At each corner of a pallet shuttle, a light signal shines through a window cut in the sheet-metal side cover, and this piece spreads the light of an LED bar behind it and keeps dust out. Measured from the centre of the corner's curve, the cover's inner face has a radius of 29 mm; the window is 18 mm high, starts 73 mm along the straight side, goes round the corner and ends 9 mm along the end face, where a chassis plate stands at 12 mm. The roof of the cover is 3 mm above the window, and is welded to the wall from inside in stitches, 20 mm in every 100. The LED bar's face is about 31 mm behind the cover's inner face; there is no load beyond vibration, and 800 are needed a year.

Light has to reach round a corner without a joint, so the piece is one strip that follows the cover's inner face. Opal acrylic hides the single LEDs and bends well when warm. The strip is 3 mm thick, heated and laid over a form. Its inside radius of 26 mm is nearly nine times the thickness, an easy bend.

It is 24 mm high, which gives a 3 mm gluing edge above and below the 18 mm window and just fills the room under the roof. The long leg runs 80 mm past the corner's centre, 7 mm beyond the window. The short leg runs 11.5 mm: that is 2.5 mm beyond the window and 0.5 mm short of the chassis plate.

The strip's top edge sits where the roof's weld would lie. It runs 137 mm round the corner and the stitches are only 80 mm apart, so at least one bead inside would keep it from seating. A bevel can't clear that bead: at a usual 3 mm it would take the whole gluing edge above the window. The cover's designer is therefore asked to stitch the roof from outside here, from 85 mm along the straight side to the cover's end, still 20 mm in every 100. The weld goes about 1.5 mm deep, so that none comes through the 3 mm sheet, and is ground flush before the cover is painted and the lens glued in.

Glue all round the window seals it, and no screw shows in the lit area.

The model, in build123d:

```python
"""Lens. Opal strip behind a light band, drawn about the centre of the corner."""

from build123d import *

LENGTH = 1200
WIDTH = 836
CORNER_R = 32
SKIN = 3
SEAM = 0.5
END = LENGTH / 2
SIDE = WIDTH / 2
END_SEAM_Y = 364
LENS_H, LENS_X = 24, 488
SIDE_T = 20
SIDE_Y = END_SEAM_Y - SIDE_T / 2
SIDE_OUT = SIDE_Y + SIDE_T
LENS_R = CORNER_R - SKIN
LENS_LEGS = (END - CORNER_R - LENS_X, SIDE - CORNER_R - SIDE_OUT - SEAM)  # along the side and along the end

with BuildPart() as lens:
    with BuildSketch():
        with Locations((LENS_R - END, LENS_R - END)):
            RectangleRounded(LENGTH, LENGTH, LENS_R)
            RectangleRounded(LENGTH - 2 * SKIN, LENGTH - 2 * SKIN, LENS_R - SKIN, mode=Mode.SUBTRACT)
        with Locations((-LENS_LEGS[0], -LENS_LEGS[1])):
            Rectangle(END, END, align=Align.MIN, mode=Mode.INTERSECT)
    extrude(amount=LENS_H / 2, both=True)

result = lens.part
```
